The cam gives a strain wave gear its wave: it holds a flexible ball bearing, 60 × 80 × 13 mm with extra internal clearance, in an oval that rises 0.37 mm at two ends and falls as much between them. Heights count from the motor side, where the bearing starts. The drive comes from a loose ring, 40 mm across, whose top face lies at 9 mm. Two lugs stand 3 mm up from it, 7.96 mm wide, with 0.5 mm rounds at their roots. A 25 mm hub passes through the centre and may sit 0.1 mm off; 35 mm washers on it hold the cam down at 15 mm. Axial thrust pushes the bearing away from the motor when driving and towards it when braking. Screw heads stand at 22.5 mm. Peak torque is 6.2 N m, speed 4,800 rpm. Needed: 3,000 a year.

Any error in the oval goes straight into the teeth, so the cam is turned from tempered 42CrMo4 bar, milled in one set-up for oval and slots, and then ground on the oval. Its mean diameter is 60.04 mm. That press fit holds the bearing and takes up its extra clearance.

A 63 mm shoulder behind the bearing takes the driving thrust, and the press fit takes the braking thrust. An undercut 1 mm wide frees the grinding wheel. The shoulder ends at 17 mm, well short of the screw heads.

A 6 mm web from 9 to 15 mm lies between the drive ring and the washers. Its 25.6 mm bore lets the cam float 0.3 mm round the hub. Two slots, 8 mm wide, leave the lugs 0.04 mm of play. Their straight flanks reach as far out as the lugs do, and a 0.7 mm lead-in clears the 0.5 mm root rounds, so the web seats flat. The 48 mm recess below gives the drive ring room to slide.

CAD program (CadQuery, mm):

```python
"""Cam. The oval plug of the wave generator, with two slots for the insert's lugs. Origin: its motor side."""

import math
import cadquery as cq

MOUTH_Z = 2.5  # the cam's motor side, counted like INSERT_Z from the motor end of the hub
EDGE = 0.5  # chamfer of outer edges and lead-ins
BREAK = 0.3  # chamfer of small edges
WAVE = 0.37  # the oval rises so far at two places and falls as far between; just under the gear teeth's module of 0.4, so that their flanks stay close all through the mesh
WAVE_BEARING_BORE = 60
WAVE_BEARING_W = 13
CAM_D = WAVE_BEARING_BORE + 0.04  # press fit; it takes up the bearing's C4 clearance
SHOULDER_D, SHOULDER_T = 63, 4
UNDERCUT_D, UNDERCUT_W = 58.8, 1  # room for the grinding wheel at the shoulder
CAM_RECESS_D, CAM_WEB_T, CAM_BORE = 48, 6, 25.6  # the bore lets the cam float 0.3 each way
SLOT_L, SLOT_R, SLOT_LEAD = 46, 3, 0.7  # the lead-in clears the round roots of the insert's lugs
LUG_W = 8
INSERT_T = 6.5
HUB_NOSE = 2
HUB_FLANGE_T = 3
INSERT_Z = HUB_NOSE + HUB_FLANGE_T
WEB_Z = INSERT_Z + INSERT_T - MOUTH_Z  # in the cam


def section(*corners):
    """Half section of a turned piece, from corners (diameter, z)."""
    return cq.Workplane("XZ").polyline([(d / 2, z) for d, z in corners]).close()


def oval(d):
    """A smooth oval as long as a circle of diameter d: its tangent at the angle a lies d / 2 + WAVE cos 2a from the axis."""
    points = []
    for a in range(0, 360, 5):
        t = math.radians(a)
        u, v = d / 2 + WAVE * math.cos(2 * t), -2 * WAVE * math.sin(2 * t)
        points.append((u * math.cos(t) - v * math.sin(t), u * math.sin(t) + v * math.cos(t)))
    return cq.Workplane("XY").spline(points, periodic=True, makeWire=True)


def slot(lead=0):
    """Outline of the slots at the web's motor side, wider by lead all round."""
    outline = cq.Sketch().rect(LUG_W + 2 * lead, SLOT_L + 2 * lead).vertices().fillet(SLOT_R + lead).reset()
    return cq.Workplane("XY", origin=(0, 0, WEB_Z)).placeSketch(outline)


top = WAVE_BEARING_W + SHOULDER_T
cam = oval(CAM_D).extrude(WAVE_BEARING_W - UNDERCUT_W).faces("<Z").edges().chamfer(EDGE)
cam = cam.union(cq.Workplane("XY").circle(UNDERCUT_D / 2).extrude(WAVE_BEARING_W))
cam = cam.union(
    cq.Workplane("XY", origin=(0, 0, WAVE_BEARING_W))
    .circle(SHOULDER_D / 2)
    .extrude(SHOULDER_T)
    .faces(">Z")
    .edges()
    .chamfer(EDGE)
)
cam = cam.cut(
    section(
        (0, 0),
        (CAM_RECESS_D + 2 * EDGE, 0),
        (CAM_RECESS_D, EDGE),
        (CAM_RECESS_D, WEB_Z),
        (CAM_BORE + 2 * BREAK, WEB_Z),
        (CAM_BORE, WEB_Z + BREAK),
        (CAM_BORE, WEB_Z + CAM_WEB_T - BREAK),
        (CAM_BORE + 2 * BREAK, WEB_Z + CAM_WEB_T),
        (CAM_RECESS_D, WEB_Z + CAM_WEB_T),
        (CAM_RECESS_D, top - EDGE),
        (CAM_RECESS_D + 2 * EDGE, top),
        (0, top),
    ).revolve(360, (0, 0, 0), (0, 1, 0))
)
cam = cam.cut(slot().extrude(CAM_WEB_T))
cam = cam.cut(slot(SLOT_LEAD).extrude(SLOT_LEAD, taper=45))

result = cam
```
